- Yearly need: 150, one per gripper on an underwater vehicle.
- Function: turns the motion of a lead screw into the opening and closing of two jaws, and keeps the sea away from the screw.
- Datum: the axis of the cross pin with the jaws shut, z forward. Opening moves the rod 12 mm forward.
- Spindle: 12 mm bore from z = −77 to −22, wider ahead of that. The sea stands in front, and the bore must be dry behind.
- Lead screw: steel, M6 × 1, from its shoulder at z = −76 to its tip at z = −49.
- Jaw levers: together 6 mm thick, moved by a 5 mm cross pin 12 mm long. The levers lie flat between the rod's cheeks, and so also keep the rod from turning.
- Load: 1,560 N pull at peak. At 305 m the sea pushes inward with about 350 N.

If the rod itself is the nut, no separate nut has to fit into a 12 mm bore. That calls for a metal that runs well on steel and resists the sea: phosphor bronze, nickel plated.

The rod is 11.95 mm thick and 80 mm long. Its M6 thread is 26 mm deep, so 24 mm engage with the jaws shut and 12 mm with them open.

Two O-rings sit at z = −42 and −37. At full stroke the front one still ends 1 mm inside the 12 mm bore, so the screw stays dry throughout. The threaded hole stops short of the grooves.

The front is a clevis with a 6.3 mm slot for both levers. Beside the pin hole about 14 mm² remain, stressed to (1,560 + 350) / 14 = 136 MPa when the sea pushes too; this is the weakest section. The pin is pressed into a hole reamed to 4.97 mm.

It is turned from both ends on the tailstock, and then the clevis is milled.

The part in CadQuery (millimetres):

```python
"""Push rod. Bronze, as the nut of the lead screw; it pulls 1560 N for 311 N at the middle of the jaws.

z points forward, as in the brief, but z = 0 lies 115 mm behind the brief's datum: the cross pin's axis is at z = 115."""

import cadquery as cq

PITCH = {2: 0.4, 3: 0.5, 4: 0.7, 5: 0.8, 6: 1, 8: 1.25, 10: 1.5, 12: 1.75, 14: 1.5}  # M14 is fine
GROOVE = {1.5: (1.15, 2), 2: (1.55, 2.7), 2.5: (1.95, 3.3), 3: (2.35, 4)}  # O-ring cord: depth and width, for 22% squeeze
SCREW_END = 66
PIVOT_Z = 121
JAW_T = 6
ROD_D = 12
ROD_BACK = 42
STROKE = 12
CROSS_PIN_D = 5
CROSS_PIN_Z = PIVOT_Z - STROKE / 2


def groove(radius, z, cord):
    """The ring to cut for an O-ring groove that begins at z."""
    depth, width = GROOVE[cord]
    return cq.Workplane("XY", origin=(0, 0, z)).circle(radius + 1).circle(radius - depth).extrude(width)


def tapped(d, depth, z, run=3):
    """A blind tapped hole forward from z, as a tool to cut; its core runs on for so many pitches."""
    start = cq.Workplane("XY", origin=(0, 0, z))
    return start.circle(d / 2).extrude(depth).union(start.circle(core_d(d) / 2).extrude(depth + run * PITCH[d]))


def core_d(d):
    return round(d - PITCH[d] - 0.001, 1)


ROD_TIP, ROD_RING_Z, ROD_THREAD = CROSS_PIN_Z + 7, (73, 78), SCREW_END + 2 - ROD_BACK
CLEVIS_Z, CROSS_PIN_BORE = CROSS_PIN_Z - 11, CROSS_PIN_D - 0.03

push = (
    cq.Workplane("XY", origin=(0, 0, ROD_BACK))
    .circle(ROD_D / 2 - 0.025)
    .extrude(ROD_TIP - ROD_BACK)
    .faces("<Z").chamfer(0.5)
    .faces(">Z").chamfer(0.7)
)
for z in ROD_RING_Z:
    push = push.cut(groove(ROD_D / 2 - 0.025, z, 1.5))
push = push.cut(tapped(6, ROD_THREAD, ROD_BACK))

clevis = cq.Workplane("XY", origin=(0, 0, CLEVIS_Z)).box(
    20, JAW_T + 0.3, ROD_TIP - CLEVIS_Z, centered=(True, True, False)
)
cross_pin_bore = (
    cq.Workplane("XZ", origin=(0, 0, CROSS_PIN_Z))
    .circle(CROSS_PIN_BORE / 2)
    .extrude(ROD_D / 2, both=True)
)

result = push.cut(clevis).cut(cross_pin_bore)
```
